- Threaded connection for an air pipe on the shoulder of a horizontal receiver: one in front for the inlet, one behind for the outlet. That makes 1,200 a year.
- Datum: the receiver's axis. The shell is Ø500, of P355, and the part sits on its outside.
- The pipe fitting screws in horizontally, 183 mm above the axis, and seats 202 mm in front of it or behind it.
- The fitting has a G3/4 stud 13 mm long and a hexagon 32 mm across flats, 37 mm over its corners.
- Air passes through a Ø20 hole, drilled square to the shell where the fitting's centre line meets it.
- Wet air at 16 bar; 24 bar on test pushes the fitting out with 2.4 × 549 mm² = 1.3 kN.

A level fitting on a round shoulder needs a socket with a slanting foot. I turn it from P355 bar, the shell's own steel, and then mill the foot to the shell's 250 mm radius. It then sits on the shell all round, with no gap under the fillet weld. The angle for the weld does change, from 49° at the lower side to 144° at the upper. Up there a bead with equal legs has a throat of only 0.31 of its leg, against 0.71 in a square corner, so the welder must build it up to the same throat all round.

The blank is 57 mm long because the upper side has to reach 55 mm back to the shell. The lower side is only 13 mm long.

The thread is 17 mm deep, enough for the 13 mm stud. At its lowest point it ends 1.5 mm before the curved foot, so it is whole all round.

At Ø38 the end face carries the fitting's whole hexagon, and 5.8 mm of wall remains round the thread. The 24.6 mm bore surrounds the Ø20 hole, so no edge of the socket covers it.

CAD program (CadQuery, mm):

```python
"""Air socket."""

import cadquery as cq

G18, G14, G12, G34 = 9.73, 13.16, 20.96, 26.44  # ISO 228 pipe threads; those without a bonded seal are made up with thread sealant
UNF34 = 19.05
TAP_DRILL = {G18: 8.8, G14: 11.8, G12: 19.1, G34: 24.6, UNF34: 17.5, 5: 4.2, 6: 5, 8: 6.8, 10: 8.5, 12: 10.2, 30: 28.5, 36: 34.5}
TANK_R = 250
TANK_Z = 352
PORT_Y, PORT_Z = 202, 535  # faces of the inlet and outlet sockets; PORT_Z and TANK_Z count from the floor
SOCKET = {G14: (22, 18), G12: (29, 25), G34: (38, 32)}  # weld sockets: outside, spigot
AIR_SOCKET_L = 57
PORT_THREAD = 17


def make_air_socket():
    """G3/4, set level on the shell's shoulder; its foot is cut to the shell.

    The origin is the middle of the end face that the fitting seats on. The foot points to -Y,
    and the receiver's axis runs along X at y = -202, z = -183.
    """
    shell = (
        cq.Workplane("YZ", origin=(-30, -PORT_Y, TANK_Z - PORT_Z))
        .circle(TANK_R)
        .extrude(60)
    )
    return (
        cq.Workplane("XZ")
        .circle(SOCKET[G34][0] / 2)
        .extrude(AIR_SOCKET_L)
        .faces(">Y")
        .edges()
        .chamfer(0.5)
        .faces(">Y")
        .workplane(origin=(0, 0, 0))
        .cboreHole(TAP_DRILL[G34], G34, PORT_THREAD)
        .cut(shell)
    )


result = make_air_socket()
```
